Under the turntable of a welding positioner, a coil spring pushes a carbon brush upward. Design the support that the spring stands on.
- Spring: 18 mm outside diameter, 24 N, standing upright. Its axis is 12.6 mm in front of a flat aluminium spine.
- The spine is 16 mm wide. It has one M4 thread, 9 mm below the spring's foot, and ends 14 mm below it.
- A button on top of the spring has a peg that reaches down to 18 mm above the foot; stay below it.
- The spring must not slip off sideways when the table tilts by 90 degrees.
- It comes off with one screw, to change the brush.
- Carbon dust and damp workshop air.
- 1,500 a year.

A small bracket of 1 mm steel sheet does this: a floor for the spring, a tab down the spine and a cheek on each side. It is laser-cut and formed in soft DC01, which takes the tight 1 mm bends, and nickel-plated against rust.

The floor reaches 25 mm out from the spine. The cheeks stand 22 mm apart inside, 2 mm clear of the spring on each side, and keep it from slipping off sideways; when the table tilts, the spring leans toward the spine. They are 17 mm high, just under the peg, and slope down toward the front. They also stiffen the floor.

The tab is 16 mm wide like the spine, 13 mm long, and has one 4.5 mm hole. The spring bends it with 24 N x 12.6 mm = 302 N mm, which is 158 MPa beside that hole. DC01 may yield from 140 MPa, so this is to be tested. The floor has a 12 mm hole and each cheek a 2.5 mm one.

CAD program (CadQuery, mm):

```python
"""Spring seat. The spring stands on z = 0; the tab lies on the holder's spine at y = 0."""

import cadquery as cq

CLEAR = {3: 3.4, 4: 4.5, 5: 5.5, 6: 6.6, 8: 9}
BRUSH_T = 25
BRUSH_PLAY = 0.2
SPINE_W = 16
SEAT_W = 24
SEAT_L = 25
SEAT_T = 1
SEAT_CHEEK = 17
SEAT_TAB = 13
SEAT_HOLE = 12
SEAT_SCREW = 9
CHEEK_HOLE, CHEEK_HOLE_AT = 2.5, (-11, 7)

POCKET_T = BRUSH_T + BRUSH_PLAY

t, half, back = SEAT_T, SEAT_W / 2, -4 * SEAT_T

# Seat with its two cheeks
channel = (
    cq.Workplane("XY", origin=(0, -SEAT_L, 0))
    .box(SEAT_W - 2 * t, SEAT_L + back, SEAT_CHEEK, centered=(True, False, False))
    .edges("|Y and <Z")
    .fillet(t)
)
seat = (
    cq.Workplane("XY", origin=(0, -SEAT_L, -t))
    .box(SEAT_W, SEAT_L + back, SEAT_CHEEK + t, centered=(True, False, False))
    .edges("|Y and <Z")
    .fillet(2 * t)
    .cut(channel)
)

# Sloped cheeks and their holes
cheek_cuts = (
    cq.Workplane("YZ")
    .polyline([(-SEAT_L, 2 * t + 1), (back - 4, SEAT_CHEEK), (-SEAT_L, SEAT_CHEEK)])
    .close()
    .moveTo(*CHEEK_HOLE_AT)
    .circle(CHEEK_HOLE / 2)
    .extrude(half, both=True)
)
seat = seat.cut(cheek_cuts)

# Tab, bent down from the seat
tab_inside = (
    cq.Workplane("XY", origin=(0, back - 1, -SEAT_TAB))
    .box(SPINE_W, 1 - back - t, SEAT_TAB - t, centered=(True, False, False))
    .edges("|X and >Y and >Z")
    .fillet(t)
)
tab = (
    cq.Workplane("XY", origin=(0, back - 1, -SEAT_TAB))
    .box(SPINE_W, 1 - back, SEAT_TAB, centered=(True, False, False))
    .edges("|X and >Y and >Z")
    .fillet(2 * t)
    .cut(tab_inside)
)
seat = seat.union(tab)

# Holes in the seat and in the tab
seat_hole = cq.Workplane("XY").center(0, -POCKET_T / 2).circle(SEAT_HOLE / 2).extrude(-t)
screw_hole = cq.Workplane("XZ").center(0, -SEAT_SCREW).circle(CLEAR[4] / 2).extrude(t)

result = seat.cut(seat_hole).cut(screw_hole)
```
